- Gives a control panel something firm to screw to, inside the sloping face of a thin sheet console.
- Datum: the face's lower edge and its centre line.
- The console is 380 mm wide with 1.52 mm walls. Its face leans 25° from upright and is 176.5 mm long. The front corners have a 45 mm radius in plan, so the slope cuts them as long curves.
- The panel's M4 screws are at 115 mm either side, 10.5 and 170 mm up, and at 182 mm either side, 100 mm up.
- Behind the panel a touchscreen fills 192 × 138 mm, centred 37 mm left and 91 mm up; three buttons up to 32 mm across sit 130 mm to the right, 51, 96 and 141 mm up.
- People press the screen and strike the stop button.
- 200 a year.

The console's sheet is too thin to tap, and loose nuts behind a closed face can't be held. A flat ring of 4.76 mm S235, welded inside the opening, takes the M4 threads directly, with over six turns each.

Its outline follows the console's inside. Lower down, where the slope cuts the round corners, I approximate the curve with straight cuts, which come close enough to the sheet for welding only at the corners between them. The lower strip starts 5 mm up the slope. The front wall's sheet ends square at the face's lower edge, so about 4.4 mm stay open between the two, too much to weld. The welds go on the straight sides and at the corners of the cuts 19 and 55 mm up, where the gap is under 1 mm. Along the bottom the panel also rests on the wall's edge.

The window takes out everything that screen and buttons need. The strips left are 12 mm high at the bottom, 11 mm at the top and 13 to 16 mm wide at the sides. The screen keeps 4 to 5 mm above and below.

Laser cutting gives ring and window in one pass, and only the six threads follow. They are plugged when the welded console is powder-coated.

CAD program (FreeCAD, mm):

```python
"""Console rim."""

import math
import FreeCAD as App
import Part
from FreeCAD import Vector


def grid(first, second):
    return [(a, b) for a in first for b in second]


def pair(half, middle=0):
    return (middle - half, middle + half)


SHEET = 1.52
PLATE = 4.76
CORNER_R = 45
CONSOLE_W = 380
CONSOLE_H = 255
CONSOLE_KNEE = 95
CONSOLE_LEAN = 25
FACE_L = (CONSOLE_H - CONSOLE_KNEE) / math.cos(math.radians(CONSOLE_LEAN))
FACE_CORNER = CORNER_R / math.sin(math.radians(CONSOLE_LEAN))
FACE_SCREWS = grid(pair(115), (10.5, 170)) + grid(pair(182), [100])


def outline(corners):
    """A face through corners (a, b)."""
    points = [Vector(a, b, 0) for a, b in corners]
    return Part.Face(Part.makePolygon(points + points[:1]))


def symmetric(half):
    return half + [(-a, b) for a, b in reversed(half)]


half, top = CONSOLE_W / 2 - SHEET, FACE_L - 1.5
rim = outline(symmetric([(half - 38, 5), (half - 20, 19), (half - 6, 55), (half, FACE_CORNER + 4), (half, top)])).extrude(Vector(0, 0, -PLATE))
opening = outline(symmetric([(half - 42, 17), (half - 18, 62), (half - 13, top - 11)])).extrude(Vector(0, 0, -PLATE))
holes = [Part.makeCylinder(4 / 2, PLATE, Vector(x, y, -PLATE)) for x, y in FACE_SCREWS]

result = rim.cut([opening] + holes)
Part.show(result)
```
